- One on each side wall of a toaster, 3,000 a year. It guides a crumb tray that slides in from the front and carries the edge of a wire belt's return run.
- Datum: the wall's inner face, at the level of the tray's underside, midway along.
- The wall has three 4.5 mm holes, 8 mm up, at 0 and ±185 mm.
- Tray: its side stands 3 mm from the wall and is 14 mm high. Drawn out, the tray must not tip; with crumbs it weighs about 20 N.
- Belt: its underside is 17.5 mm up and its edge 21 mm from the wall. It sags when hot and runs both ways.
- Toothed wheels, 38 mm across, turn 294 mm behind the datum, centred 35 mm up.

Tray and belt run one above the other, so one channel serves both. The lower leg, 11 mm wide, supports 8 mm of the tray's edge. The upper leg's underside is 15.5 mm up, which leaves the tray 1.5 mm of play and holds its rear down when it is drawn out. The same leg reaches 32 mm from the wall, 11 mm under the belt's edge, with its top at 17 mm.

All four leg ends dip by 20° over 14 mm, so neither the tray nor a belt wire catches, in either direction. The rear tips end about 16 mm short of the toothed wheels.

It is 1.5 mm 304 stainless, laser-cut and folded; the long leg needs a gooseneck punch. Studs pressed flush into the web leave the tray's path clear. The ledge is the same from end to end, so one piece fits both walls.

CAD program (CadQuery, mm):

```python
"""Ledge. A channel: the crumb tray runs inside it, and the edge of the belt's return run on top."""

from math import cos, radians, sin, tan
import cadquery as cq

PLATE = 1.5
NOSE_BOTTOM = 263
LEDGE_Y, LEDGE_LENGTH, LEDGE_HEIGHT = -440, 492, 17
LEDGE, RAIL = 11, 32  # its legs, under the tray and under the belt's return run
RAMP, RAMP_DIP = 14, 20  # lead-ins for tray and belt
STUD_HOLE = 4
LEDGE_STUDS = [(LEDGE_Y + d, NOSE_BOTTOM + 8) for d in (-185, 0, 185)]


def block(x0, x1, z0, z1):
    """A bar along the whole ledge."""
    return cq.Workplane("XY", origin=(x0, 0, z0)).box(
        x1 - x0, LEDGE_LENGTH, z1 - z0, centered=(False, True, False)
    )


def flange(body, x0, x1, z, t, leg, angle, relief=1.5):
    """Folds the edge from x0 to x1 down at both ends of the ledge; a relief is cut at each side of it."""
    end = LEDGE_LENGTH / 2
    bend = 2 * t * tan(radians(angle / 2))
    root = bend + t / 2
    gap = cq.Workplane("XY", origin=(x0 - relief, end - root, z - t)).box(
        x1 - x0 + 2 * relief, root, t, centered=False
    )
    lip = (
        cq.Workplane("YZ", origin=(x0, end, z))
        .moveTo(-root, 0)
        .lineTo(-bend, 0)
        .tangentArcPoint((bend * cos(radians(angle)), -bend * sin(radians(angle))), relative=False)
        .polarLine(leg - bend, -angle)
        .polarLine(t, -angle - 90)
        .polarLine(leg - bend, 180 - angle)
        .tangentArcPoint((-bend, -t), relative=False)
        .lineTo(-root, -t)
        .close()
        .extrude(x1 - x0)
    )
    return body.cut(gap.mirror("XZ", union=True)).union(lip.mirror("XZ", union=True))


ledge = (
    block(0, RAIL, -PLATE, LEDGE_HEIGHT)
    .edges("|Y and <X")
    .fillet(2 * PLATE)
    .cut(block(PLATE, RAIL, 0, LEDGE_HEIGHT - PLATE).edges("|Y and <X").fillet(PLATE))
    .cut(block(LEDGE, RAIL, -PLATE, 0))
)
for x0, x1, z in ((5, LEDGE, 0), (10, RAIL, LEDGE_HEIGHT)):
    ledge = flange(ledge, x0, x1, z, PLATE, RAMP, RAMP_DIP)

studs = (
    cq.Workplane("YZ")
    .pushPoints([(y - LEDGE_Y, z - NOSE_BOTTOM) for y, z in LEDGE_STUDS])
    .circle(STUD_HOLE / 2)
    .extrude(7 / 2, both=True)
)

result = ledge.cut(studs)
```
